- Lower half of a stop switch that a patient holds in the free hand. 300 a year.
- Datum: the joint with the upper shell, x from the middle toward the cord.
- Upper shell: 108 x 58 mm at the joint, with 26.7 mm corner radii. Its two posts start at the joint, at x = -32 and 2 mm, and take 2.9 x 9.5 mm tapping screws from below, heads 5.5 mm wide.
- Switch: a 16 mm cube at x = 24 mm. The shell presses on it 9 mm above the joint, so it must stand 7 mm below.
- Cord: 3 mm thick, leaving at the +x end just below the joint. A crimped ring, 5.5 mm wide, must stop it from pulling out.
- It gets dropped, and wiped with disinfectant. At most 12 mm deep.

The switch must not shift, and the cord must not pull out, so the base needs ribs and seats as well as a smooth outside. An injection moulding in ABS gives them in one shot, and stands being dropped. The tool is small, and I keep it cheap: everything draws up or down, so it has no slides.

The dish is 9 mm deep with 2 mm walls, which puts its floor 7 mm below the joint, where the switch stands. A square rib holds the switch in a 16.3 mm pocket. The walls have 1.5° of draft, and the lower edge is rounded to 4 mm for the hand.

Each screw's head sinks into a 6.4 mm well, up to 2 mm below the joint, so 7.5 mm of the short screw bites in the shell's post. A notch 3 mm wide leads the cord through rib and end wall; the 5.5 mm ring can't follow it.

The model, in CadQuery:

```python
"""Hand unit base."""

from math import radians, tan
import cadquery as cq


def tand(angle):
    return tan(radians(angle))


CLEAR = {2: 2.4, 3: 3.4, 4: 4.5, 5: 5.5, 6: 6.6, 8: 9}  # ISO 273 clearance holes
WALL_DRAFT = 1.5
POST_DRAFT = 0.6
WELL_D = 6.4
ROOT_R = 0.7
HAND_ROWS = [(0, 0, 108, 58), (8, -1, 104, 56), (15, -4, 91, 49), (20, -8, 70, 37), (23, -12, 40, 20)]  # z, middle, length, width
HAND_BASE_H = 9
HAND_WALL = 2
HAND_SCREWS = (-32, 2)
BUTTON_X = 24
BUTTON_BODY = 16
CORD_D = 3


def rounded_rect(length, width, radius):
    return cq.Sketch().rect(length, width).vertices().fillet(radius)


def drafted(d, height):
    """A moulded post from z = 0 down, growing with the draft."""
    return (
        cq.Workplane("XZ")
        .polyline([(0, 0), (d / 2, 0), (d / 2 + height * tand(POST_DRAFT), -height), (0, -height)])
        .close()
        .revolve(360, (0, 0, 0), (0, 1, 0))
    )


def hand_outline(row, inset=0):
    z, middle, length, width = row
    outline = rounded_rect(length - 2 * inset, width - 2 * inset, 0.46 * (width - 2 * inset))
    return cq.Workplane("XY", origin=(middle, 0, z)).placeSketch(outline)


def hand_dish(inset):
    return (
        hand_outline(HAND_ROWS[0], inset)
        .extrude(-(HAND_BASE_H - inset), taper=WALL_DRAFT)
        .faces("<Z")
        .edges()
        .fillet(4 - inset)
    )


floor = HAND_BASE_H - HAND_WALL
base = hand_dish(0).cut(hand_dish(HAND_WALL))
for x in HAND_SCREWS:
    base = base.union(drafted(WELL_D + 3, floor).translate((x, 0, 0)))

# The sunk seats of the two screws' heads.
for x in HAND_SCREWS:
    base = base.cut(drafted(WELL_D, HAND_BASE_H - HAND_WALL).translate((x, 0, -HAND_WALL)))
base = base.cut(
    cq.Workplane("XY")
    .pushPoints([(x, 0) for x in HAND_SCREWS])
    .circle(CLEAR[3] / 2)
    .extrude(-HAND_BASE_H)
)

# The button's box, and the roots of the box and the posts
base = base.union(
    cq.Workplane("XY", origin=(BUTTON_X, 0, -floor))
    .placeSketch(rounded_rect(BUTTON_BODY + 3.4, BUTTON_BODY + 3.4, 1.5))
    .extrude(floor, taper=POST_DRAFT)
)
base = base.edges(
    cq.selectors.BoxSelector((-40, -12, -floor - 0.1), (36, 12, -floor + 0.1), boundingbox=True)
).fillet(ROOT_R)

# The button's pocket is BUTTON_BODY + 0.3 at the floor and opens upwards
pocket = BUTTON_BODY + 0.3 + 2 * floor * tand(POST_DRAFT)
base = base.cut(
    cq.Workplane("XY", origin=(BUTTON_X, 0, 0))
    .rect(pocket, pocket)
    .extrude(-floor, taper=POST_DRAFT)
)
base = base.cut(
    cq.Workplane("YZ", origin=(BUTTON_X, 0, 0))
    .slot2D(2 * CORD_D, CORD_D, 90)  # the cord's way
    .extrude(HAND_ROWS[0][2])
)

result = base
```
